Design the hub of a small driven wheel for a pipe crawler; 80 are needed a year. Distances run along the axle from the wheel's inner face.

- The finished wheel is 37 mm across its polyurethane tyre and 13 mm wide. The tyre is moulded on the hub and must not creep.
- Axle: 7.99 mm diameter. A 2 mm wide key lies from 1.5 to 11.5 mm and stands 4.8 mm from the axis.
- At 0 the hub rests on a shoulder at least 11 mm across.
- At 13 mm it clamps a ball bearing's inner ring, 8 × 11.5 mm. The outer ring, with a 22 mm flange, stands still in the same plane and must not be touched.
- Worst torque: 5.4 N·m, if one wheel has all the grip. Radial load is about 430 N on a weld.
- Crews change wheels with hand tools.

Everything here is concentric, so the hub is turned from 6061 bar, with the keyway broached afterwards.

The rim is 29 mm across, which leaves 4 mm of tyre. It is knurled, so the polyurethane locks to it as well as bonding.

The bore is 8 mm and slides on the axle; an end screw clamps the stack, so no puller is needed. On the bearing side an 11 mm boss meets the inner ring. Around it a recess 0.5 mm deep, out to 25.6 mm, keeps the hub off the fixed outer ring and its 22 mm flange.

The keyway is 2 mm wide and reaches 5 mm from the axis. At 5.4 N·m the key presses on about 7.4 mm² of hub with 1,240 N: roughly 170 MPa against a yield of 240. The keyway is broached, so it runs the full width.

Eight 3.1 mm holes go through the web.

The model, in build123d:

```python
"""Drive hub. Its boss clamps the bearing's inner ring, and its recess clears the flange."""

from math import cos, radians, sin
from build123d import *

WHEEL_W = 13
HUB_D = 29
HUB_HOLES = 8
HUB_HOLE_R = 11
HUB_RECESS = (5.5, 12.8, 0.5)
WHEEL_KEYWAY = (2, 5)


def polar(r, angle):
    return r * cos(radians(angle)), r * sin(radians(angle))


def on_top(points, z):
    return [Pos(x, y, z) for x, y in points]


def circle_of(r, angles):
    return [polar(r, a) for a in angles]


def turned(points, arc=360, mode=Mode.ADD):
    """Revolves a section of (radius, height) points about z; a part of a turn lies evenly about +x."""
    with BuildSketch(Plane.XZ.rotated((0, 0, -arc / 2 if arc < 360 else 0))) as section:
        Polygon(*points, align=None)
    revolve(section.sketch, Axis.Z, arc, mode=mode)


def sleeve(inner, outer, low, high, edge=0.0, mode=Mode.ADD):
    """A turned ring or disc, its outer edges broken."""
    rim = [(outer - edge, low), (outer, low + edge), (outer, high - edge), (outer - edge, high)] if edge else [(outer, low), (outer, high)]
    turned([(inner, low), *rim, (inner, high)], mode=mode)


def slab(points, low, high, plane=Plane.XY, radius=0.0, mode=Mode.ADD):
    """Extrudes a polygon between two heights over a plane."""
    with BuildSketch(plane.offset(low)) as outline:
        Polygon(*points, align=None)
        if radius:
            fillet(outline.vertices(), radius)
    extrude(outline.sketch, high - low, dir=plane.z_dir, mode=mode)


def block(x0, x1, y0, y1, low, high, plane=Plane.XY, radius=0.0, mode=Mode.ADD):
    slab([(x0, y0), (x1, y0), (x1, y1), (x0, y1)], low, high, plane, radius, mode)


def cut_holes(places, section):
    tool = Solid.revolve(Face(Wire.make_polygon([(r, 0, z) for r, z in section])), 360, Axis.Z)
    with Locations(*places):
        add(tool, mode=Mode.SUBTRACT)


def holes(places, d, depth, blind=False):
    """Plain holes, or threads that run through; a blind one ends in the drill's point."""
    cut_holes(places, [(0, 0), (d / 2, 0), (d / 2, -depth), (0, -depth - 0.3 * d * blind)])


def keyway(width, reach, low, high, plane=Plane.XY):
    """A broached keyway toward the plane's x."""
    block(0, reach, -width / 2, width / 2, low, high, plane, mode=Mode.SUBTRACT)


HUB_HOLE_PLACES = circle_of(HUB_HOLE_R, [(k + 0.5) * 360 / HUB_HOLES for k in range(HUB_HOLES)])

boss, recess, deep = HUB_RECESS
with BuildPart() as hub:
    turned([(4.3, 0), (HUB_D / 2, 0), (HUB_D / 2, WHEEL_W), (4, WHEEL_W), (4, 0.3)])
    sleeve(boss, recess, WHEEL_W - deep, WHEEL_W, mode=Mode.SUBTRACT)
    keyway(*WHEEL_KEYWAY, 0, WHEEL_W)
    holes(on_top(HUB_HOLE_PLACES, WHEEL_W), 3.1, WHEEL_W)

result = hub.part
```
